This is the visible upper half of an HO gondola kit, an open tub 183.7 mm long inside whose sides and ends show the prototype's posts, tapered ribs, ladders and grab irons; 20,000 a year in changing colours, at low cost. Measured from the floor's underside and the car's middle, a 29.4 × 183.1 mm underframe, with a gate stub of less than 0.5 mm at the middle of one long side, fits below and passes under the ends 2.6 mm down, with screw seats 4.7 mm down on the centreline at ±37.5 and ±61.5 mm for 2 mm screws, and a loose ballast stack of 112 × 26 mm, with 4.8 mm holes at ±37.5 mm, has its top 0.3 mm below the floor and must not rattle. A brake wheel's 1.0 × 1.5 mm stem enters one end 8.4 mm above that datum and 5.3 mm left of centre, the top edge stands 17.3 mm above it, and the car may be 40 mm wide.

Twenty-odd separate ladders and grab irons would each have to be made and fixed, so everything is one moulding in high-impact polystyrene, which takes colour and fine relief. Four slides form the sides and ends. For them to draw, ladders, grabs and chain are solid back to the wall.

The walls are 1.2 mm at the top and thicken down to the floor with 1° of draft; the floor is 1.5 mm. Top chords bring the width to 36.1 mm.

Four 4.2 mm bosses carry cored pilot holes of about 1.6 mm for the 2 mm screws. The outer two reach their seats. The inner two, which pass through the ballast, stop 0.3 mm short, so their screws clamp the stack against 0.3 mm ribs under the floor.

The brake housing has a 1.1 mm hole, 1.6 mm deep, for the stem. The sprue enters the middle of the floor from below, where the underframe hides it, and a dimple there gives the drill room to cut it off.

CAD program (CadQuery, mm):

```python
"""Body, with the floor's underside at z = 15 and the handbrake end toward -y."""

import cadquery as cq
import math

DRAFT = 1
SIDES = (-1, 1)
UP = (True, True, False)
OUT = (False, True, False)
INSIDE_L, WALL = 183.7, 1.2
END_Y, SIDE_X, CORNER_X, CORNER_L = INSIDE_L / 2 + WALL, 16.1, 16.5, 1.2
INSIDE_X = SIDE_X - WALL
TOP_Z, END_Z, SILL_Z, JOGGLE_Z, STIRRUP_Z = 32.3, 12.6, 10, 9.3, 6.6
FLOOR_Z, FLOOR_T, PLANK_PITCH, PLANKS = 15, 1.5, 2.5, 72  # the floor, from its underside
SPRUE_DIMPLE_D, SPRUE_DIMPLE = 2.5, 0.75  # where the sprue is drilled off under the floor
GATE_ROOM_X, GATE_ROOM_L = INSIDE_X + 0.3, 7  # inside both sills, for the stub of the underframe's gate
CHORD_X, CHORD_H, CHORD_L = 18.05, 1.6, 171
POSTS, POST_PITCH, POST_W, POST_H = 13, 12.5, 1.2, 0.9
STIRRUP_Y, STIRRUP_L, STIRRUP_BAR = 89.8, 4.8, 1
GRAB_X, GRAB_Y, GRAB_Z, GRAB_PITCH, GRAB_L, GRAB_DROP = 17.1, 88.4, 13, 5.6, 5.2, 1.1
RIB_Z, RIB_PITCH, RIBS, RIB_X, DART_X = 15.6, 3.3, 5, 15.4, 6.3
RIB_R, RIB_END_R, RIB_SUNK = 1.35, 0.8, 0.45
LADDER_X, LADDER_W, LADDER_TOP, STILE_W, STILE_H = 12.65, 5.4, 30.1, 0.7, 0.95
RUNG_Z, RUNG_PITCH, RUNGS, RUNG_D, STRAP_ZS = 13.3, 5.45, 4, 0.5, (15.2, 28.6)
RAIL_X, RAIL_H, RAIL_OUT, CAP_H = 11, 0.9, 1.3, 2
END_GRAB_X, END_GRAB_Z = 9.1, 30.65
RIVET_R, STRAP_RIVET_PITCH, FOOT_RIVET_PITCH, SILL_RIVET_Z, SILL_RIVET_PITCH, SILL_RIVETS = 0.16, 4, 0.6, 11.7, 2, 4
PLATFORM_W, PLATFORM_Z, PLATFORM_T, PLATFORM_OUT = 17.4, 15, 0.6, 2.2
BRACKETS, BRACKET_PITCH, BRACKET_W = 4, 4.35, 0.5
BRAKE_X, BRAKE_Z, HOUSING_W, HOUSING_Z, HOUSING_OUT, CASE_RIVETS = -5.3, 23.4, 3.8, 19.6, 2, 7
CHAIN_X, LINK_Z, LINK_PITCH, LINKS = -4.8, 16, 1.15, 4
HANDWHEEL_OUT = 2.4
STEM_D = 1
STEM_L = 1.5
STEM_PLAY = 0.1
WEIGHT_W = 26
NIP_H, NIP_PITCH, BOSS_GAP = 0.3, 8, 0.3  # the two inner screws clamp the weights against ribs under the floor
WEIGHT_PIN_Y = 37.5
END_BOSS_Y = 61.5
BOSS_D = 4.2
BOSS_Z = 10.3
BOSS_YS = (-END_BOSS_Y, -WEIGHT_PIN_Y, WEIGHT_PIN_Y, END_BOSS_Y)
FRAME_SCREW_D = 2
PILOT, PILOT_L = 0.8, 5.1  # share of a screw's diameter, and depth
WEB_T = 0.8


def mirrored(half):
    """A closed outline from its half at positive first coordinates."""
    return half + [(-u, v) for u, v in reversed(half) if u]


def placed(part, spots):
    """Copies of a part at the points of a workplane, in its axes."""
    return spots.eachpoint(lambda loc: part.val().moved(loc), True)


def rivet(height):
    """A round head that stands height above the wall."""
    return cq.Workplane().circle(RIVET_R).extrude(height).faces(">Z").edges().fillet(0.12)


def ladder():
    """About its middle line, in the axes of the end wall. Rungs are solid back to the wall."""
    rungs = [RUNG_Z + i * RUNG_PITCH for i in range(RUNGS)]
    stiles = (
        cq.Workplane()
        .pushPoints([(s * LADDER_W / 2, (LADDER_TOP + END_Z) / 2) for s in SIDES])
        .box(STILE_W, LADDER_TOP - END_Z, STILE_H, UP)
    )
    straps = cq.Workplane().pushPoints([(0, z) for z in STRAP_ZS]).box(LADDER_W + 1, 0.6, STILE_H - 0.15, UP)
    strap_rivets = cq.Workplane().pushPoints([(s * STRAP_RIVET_PITCH / 2, z) for s in SIDES for z in STRAP_ZS])
    bars = (
        cq.Workplane()
        .pushPoints([(0, z) for z in rungs])
        .box(LADDER_W, RUNG_D, STILE_H + 0.25, UP)
        .edges("|X and >Z")
        .fillet(0.18)
    )
    bar_ends = (
        cq.Workplane()
        .pushPoints([(s * LADDER_W / 2, z) for s in SIDES for z in rungs])
        .circle(0.3)
        .extrude(STILE_H + 0.35)
    )
    return stiles.union(straps).union(placed(rivet(STILE_H), strap_rivets)).union(bars).union(bar_ends)


def platform():
    """The crossover platform on four riveted brackets, in the axes of the end wall."""
    under, brackets = PLATFORM_Z - PLATFORM_T, [(i - (BRACKETS - 1) / 2) * BRACKET_PITCH for i in range(BRACKETS)]
    part = (  # thicker toward the wall
        cq.Workplane("YZ")
        .polyline([(PLATFORM_Z, 0), (PLATFORM_Z, PLATFORM_OUT), (under, PLATFORM_OUT), (under - 0.3, 0)])
        .close()
        .extrude(PLATFORM_W / 2, both=True)
    )
    for x in brackets:
        outward = math.copysign(1, x)
        web = (
            cq.Workplane("YZ", origin=(x, 0, 0))
            .polyline([(END_Z, 0), (under, 0), (under, PLATFORM_OUT - 0.2), (under - 0.4, PLATFORM_OUT - 0.2), (under - 0.9, 1), (END_Z, 0.6)])
            .close()
            .extrude(BRACKET_W / 2, both=True)
        )
        head = cq.Workplane(origin=(x + outward * 0.5, under, 0)).box(0.7, 0.7, PLATFORM_OUT - 0.3, UP)
        foot_x, foot_z = x + outward * 0.95, END_Z + 0.45
        foot = cq.Workplane(origin=(foot_x, foot_z, 0)).box(1.5, 0.7, 0.25, UP)
        foot_rivets = cq.Workplane().pushPoints([(foot_x + s * FOOT_RIVET_PITCH / 2, foot_z) for s in SIDES])
        part = part.union(web).union(head).union(foot).union(placed(rivet(0.4), foot_rivets))
    return part


def corrugation():
    """A rib that swells toward the middle of the end wall."""
    return (
        cq.Workplane(cq.Plane(origin=(-RIB_X, 0, -RIB_SUNK), xDir=(0, 0, -1), normal=(1, 0, 0)))
        .circle(RIB_END_R)
        .workplane(offset=RIB_X)
        .circle(RIB_R)
        .workplane(offset=RIB_X)
        .circle(RIB_END_R)
        .loft()
    )


def end_wall():
    """The relief of a car end, with y upward and z outward."""
    end = (  # sloping cap under the top edge
        cq.Workplane("YZ")
        .polyline([(TOP_Z - CAP_H, 0), (TOP_Z, 0), (TOP_Z, RAIL_OUT - 0.2), (TOP_Z - 0.15, RAIL_OUT - 0.2)])
        .close()
        .extrude(SIDE_X, both=True)
    )
    end = end.intersect(  # its corners are round from above
        cq.Workplane("XZ").rect(2 * SIDE_X, 2 * RAIL_OUT).extrude(-TOP_Z).edges("|Y").fillet(RAIL_OUT - 0.1)
    )
    end = end.union(
        cq.Workplane(origin=(0, (TOP_Z + END_Z) / 2, -WALL / 2)).box(2 * SIDE_X, TOP_Z - END_Z, WALL / 2, UP)
    )
    end = end.union(  # top rail
        cq.Workplane()
        .polyline(mirrored([(RAIL_X - RAIL_H, TOP_Z - RAIL_H), (RAIL_X, TOP_Z)]))
        .close()
        .extrude(RAIL_OUT)
    )
    grab_ends = [(s * END_GRAB_X, END_GRAB_Z) for s in SIDES]  # grab iron
    end = (
        end.union(cq.Workplane(origin=(0, END_GRAB_Z, 0)).box(2 * END_GRAB_X, 0.4, 0.8, UP))
        .union(cq.Workplane().pushPoints(grab_ends).circle(0.38).extrude(0.7))
        .union(placed(rivet(0.95), cq.Workplane().pushPoints(grab_ends)))
    )
    end = end.union(placed(ladder(), cq.Workplane().pushPoints([(s * LADDER_X, 0) for s in SIDES])))
    end = end.union(platform())

    # ribs and darts reach only part way into the wall
    relief = cq.Workplane(origin=(0, 0, -WALL / 4)).box(2 * SIDE_X, 4, 4, UP)
    rib = corrugation().intersect(relief)
    end = end.union(placed(rib, cq.Workplane().pushPoints([(0, RIB_Z + i * RIB_PITCH) for i in range(RIBS)])))
    cone = cq.Solid.makeCone(
        RIB_SUNK + 0.03, RIB_END_R + 0.05, RIB_X - DART_X, cq.Vector(DART_X, 0, -RIB_SUNK), cq.Vector(1, 0, 0)
    )
    darts = cq.Workplane(obj=cone).intersect(relief).mirror("YZ", union=True)  # darts between them
    return end.union(
        placed(darts, cq.Workplane().pushPoints([(0, RIB_Z + (i + 0.5) * RIB_PITCH) for i in range(RIBS - 1)]))
    )


def handbrake():
    """Gear housing and chain, in the axes of the end wall."""
    half = HOUSING_W / 2
    case = (BRAKE_X, HOUSING_Z + half + 0.1, 0)
    wheel = (BRAKE_X, BRAKE_Z, 0)
    brake = (  # back plate with two splayed feet
        cq.Workplane(origin=(BRAKE_X, HOUSING_Z, 0))
        .polyline(mirrored([(half - 0.3, 0), (half, -0.9), (half + 0.5, -0.8), (half + 0.1, 0.4), (half, 3), (1, 5.5)]))
        .close()
        .extrude(1.1)
    )
    brake = (  # gear case
        brake.union(cq.Workplane(origin=case).circle(half - 0.15).extrude(HOUSING_OUT - 0.3))
        .union(cq.Workplane(origin=wheel).circle(1.4).extrude(HOUSING_OUT - 0.3))
        .union(cq.Workplane(origin=case).circle(half - 0.6).extrude(HOUSING_OUT))
        .union(placed(rivet(HOUSING_OUT - 0.15), cq.Workplane(origin=case).polarArray(half - 0.38, 180, 180, CASE_RIVETS)))
    )
    brake = brake.union(  # release lever
        cq.Workplane(origin=(BRAKE_X + half, BRAKE_Z - 0.2, 0)).box(0.5, 0.9, HOUSING_OUT - 0.4, UP)
    )
    brake = brake.union(cq.Workplane(origin=wheel).circle(1.2).extrude(HANDWHEEL_OUT))
    brake = brake.cut(
        cq.Workplane(origin=(BRAKE_X, BRAKE_Z, HANDWHEEL_OUT)).circle((STEM_D + STEM_PLAY) / 2).extrude(-(STEM_L + 0.1))
    )
    plate_rivets = [(BRAKE_X + s * (half + 0.15), HOUSING_Z - 0.55) for s in SIDES] + [(BRAKE_X, BRAKE_Z + 1.75)]
    brake = brake.union(placed(rivet(1.25), cq.Workplane().pushPoints(plate_rivets)))
    links = [(CHAIN_X, LINK_Z + i * LINK_PITCH) for i in range(LINKS)]
    brake = brake.union(cq.Workplane().pushPoints(links).slot2D(1, 0.85, 90).extrude(1.2))
    brake = brake.cut(cq.Workplane(origin=(0, 0, 1.2)).pushPoints(links).circle(0.2).extrude(-0.25))
    return brake.union(  # links seen edge on
        cq.Workplane().pushPoints([(x, z - LINK_PITCH / 2) for x, z in links]).box(0.3, LINK_PITCH - 0.45, 1.35, UP)
    )


def side_wall():
    """The relief of the car side at +x: sill, posts, top chord, stirrups and grab irons."""
    side = cq.Workplane(origin=(INSIDE_X, 0, SILL_Z)).box(WALL, INSIDE_L + WALL, TOP_Z - SILL_Z, OUT)
    side = side.union(  # top chord with its lip
        cq.Workplane("XZ")
        .polyline([
            (SIDE_X, TOP_Z), (CHORD_X - 0.1, TOP_Z), (CHORD_X, TOP_Z - 0.1), (CHORD_X, TOP_Z - CHORD_H / 2),
            (CHORD_X - 0.1, TOP_Z - CHORD_H / 2 - 0.1), (CHORD_X - 0.1, TOP_Z - CHORD_H), (SIDE_X, TOP_Z - CHORD_H),
        ])
        .close()
        .extrude(CHORD_L / 2, both=True)
    )

    # riveted strips on the sill
    strips = (
        cq.Workplane("YZ", origin=(SIDE_X, 0, 0))
        .pushPoints([(s * GRAB_Y, SILL_RIVET_Z) for s in SIDES])
        .box(SILL_RIVET_PITCH * SILL_RIVETS - 1, 0.7, 0.1, UP)
    )
    sill_rivets = [
        (s * GRAB_Y + (i - (SILL_RIVETS - 1) / 2) * SILL_RIVET_PITCH, SILL_RIVET_Z) for s in SIDES for i in range(SILL_RIVETS)
    ]
    side = side.union(strips).union(
        placed(rivet(0.25), cq.Workplane("YZ", origin=(SIDE_X, 0, 0)).pushPoints(sill_rivets))
    )

    # posts
    foot = (POST_W + 0.4) / 2
    crest = foot - POST_H / math.tan(math.radians(77))
    post = (
        cq.Workplane(origin=(SIDE_X, 0, SILL_Z))
        .polyline([(0, -foot), (POST_H, -crest), (POST_H, crest), (0, foot)])
        .close()
        .extrude(TOP_Z - CHORD_H - SILL_Z)
    )
    side = side.union(
        placed(post, cq.Workplane().pushPoints([(0, (i - (POSTS - 1) / 2) * POST_PITCH) for i in range(POSTS)]))
    )
    side = side.union(
        cq.Workplane(origin=(CORNER_X - 0.5, 0, END_Z))
        .pushPoints([(0, s * (END_Y - CORNER_L / 2)) for s in SIDES])
        .box(1, CORNER_L, TOP_Z - END_Z, UP)
        .edges("|Z")
        .fillet(0.3)
    )

    # stirrups, joggled under the sill
    middles = [(0, s * STIRRUP_Y) for s in SIDES]
    stirrups = (
        cq.Workplane(origin=(INSIDE_X, 0, STIRRUP_Z))
        .pushPoints(middles)
        .box(WALL - 0.1, STIRRUP_L, JOGGLE_Z - STIRRUP_Z, OUT)
        .edges("|X")
        .fillet(0.25)
    )
    stirrups = stirrups.union(
        cq.Workplane(origin=(INSIDE_X, 0, SILL_Z - STIRRUP_BAR))
        .pushPoints(middles)
        .box(WALL - 0.1, STIRRUP_L - 0.3, STIRRUP_BAR, OUT)
    )
    stirrups = stirrups.cut(
        cq.Workplane(origin=(INSIDE_X, 0, STIRRUP_Z + STIRRUP_BAR))
        .pushPoints(middles)
        .box(WALL - 0.1, STIRRUP_L - 2 * STIRRUP_BAR - 0.2, SILL_Z - STIRRUP_Z - STIRRUP_BAR, OUT)
    )
    side = side.union(stirrups)

    leg_ys = [s * GRAB_Y + t * GRAB_L / 2 for s in SIDES for t in SIDES]
    for i in range(RUNGS):  # drop grabs: the top one hangs the other way up
        z, way = GRAB_Z + i * GRAB_PITCH, 1 if i < RUNGS - 1 else -1
        bars = (
            cq.Workplane(origin=(SIDE_X, 0, z))
            .pushPoints([(0, s * GRAB_Y) for s in SIDES])
            .box(GRAB_X - SIDE_X, GRAB_L, RUNG_D, (False, True, True))
        )
        outline = [(SIDE_X, -0.25), (GRAB_X, -0.25), (GRAB_X, GRAB_DROP - 0.3), (GRAB_X - 0.3, GRAB_DROP), (GRAB_X - 0.4, GRAB_DROP + 0.4), (SIDE_X, GRAB_DROP + 0.5)]
        leg = (
            cq.Workplane("XZ")
            .polyline([(x, z + way * h) for x, h in outline])
            .close()
            .extrude(RUNG_D / 2, both=True)
        )
        grab_rivets = cq.Workplane("YZ", origin=(SIDE_X, 0, 0)).pushPoints([(y, z + way * (GRAB_DROP + 0.2)) for y in leg_ys])
        side = (
            side.union(bars)
            .union(placed(leg, cq.Workplane().pushPoints([(0, y) for y in leg_ys])))
            .union(placed(rivet(0.8), grab_rivets))
        )
    return side


def frame_room():
    """The room under the floor for the underframe and the stub of its gate, either way round."""
    spread = 2 * FLOOR_Z * math.tan(math.radians(DRAFT))
    room, gate_room = [
        cq.Workplane().rect(2 * half + spread, length + spread).extrude(FLOOR_Z, taper=DRAFT)
        for half, length in ((INSIDE_X, INSIDE_L), (GATE_ROOM_X, GATE_ROOM_L))
    ]
    return room.union(gate_room)


def pilot_hole(screw_d):
    """A cored hole with draft, upward from z = 0."""
    r = PILOT * screw_d / 2
    return cq.Workplane(obj=cq.Solid.makeCone(r + 0.03, r - 0.03, PILOT_L))


end, side, brake = end_wall(), side_wall(), handbrake()
body = cq.Workplane(origin=(0, 0, END_Z)).box(2 * INSIDE_X, INSIDE_L + WALL, TOP_Z - END_Z, UP)
body = body.union(side).union(side.rotate((0, 0, 0), (0, 0, 1), 180))
body = body.cut(  # load space
    cq.Workplane(origin=(0, 0, TOP_Z))
    .sketch()
    .rect(2 * INSIDE_X, INSIDE_L)
    .vertices()
    .fillet(0.6)
    .finalize()
    .extrude(FLOOR_Z + FLOOR_T - TOP_Z, taper=DRAFT)
)
body = body.cut(frame_room())
body = body.cut(  # plank seams
    cq.Workplane(origin=(0, 0, FLOOR_Z + FLOOR_T - 0.15))
    .pushPoints([(0, (i - (PLANKS - 1) / 2) * PLANK_PITCH) for i in range(PLANKS)])
    .box(2 * INSIDE_X - 1, 0.3, 0.15, UP)
)
body = body.cut(cq.Workplane(obj=cq.Solid.makeCone(SPRUE_DIMPLE_D / 2, 0, SPRUE_DIMPLE, cq.Vector(0, 0, FLOOR_Z))))
body = body.union(  # screw bosses
    cq.Workplane(origin=(0, 0, FLOOR_Z))
    .pushPoints([(0, y) for y in BOSS_YS])
    .circle(BOSS_D / 2)
    .extrude(BOSS_Z - FLOOR_Z, taper=DRAFT)
)
body = body.cut(
    placed(pilot_hole(FRAME_SCREW_D), cq.Workplane(origin=(0, 0, BOSS_Z)).pushPoints([(0, y) for y in BOSS_YS]))
)
body = body.cut(  # the inner bosses stop short, so that the weights take the screws' force
    cq.Workplane(origin=(0, 0, BOSS_Z))
    .pushPoints([(0, s * WEIGHT_PIN_Y) for s in SIDES])
    .circle(BOSS_D / 2)
    .extrude(BOSS_GAP)
)
body = body.union(
    cq.Workplane(origin=(0, 0, FLOOR_Z - NIP_H))
    .pushPoints([(0, s * WEIGHT_PIN_Y + t * NIP_PITCH / 2) for s in SIDES for t in SIDES])
    .box(WEIGHT_W - 2, WEB_T, NIP_H, UP)
)
brake_end = cq.Workplane("XZ", origin=(0, -END_Y, 0))
end = placed(end, brake_end)
body = body.union(end).union(end.rotate((0, 0, 0), (0, 0, 1), 180))
body = body.union(placed(brake, brake_end))

result = body
```
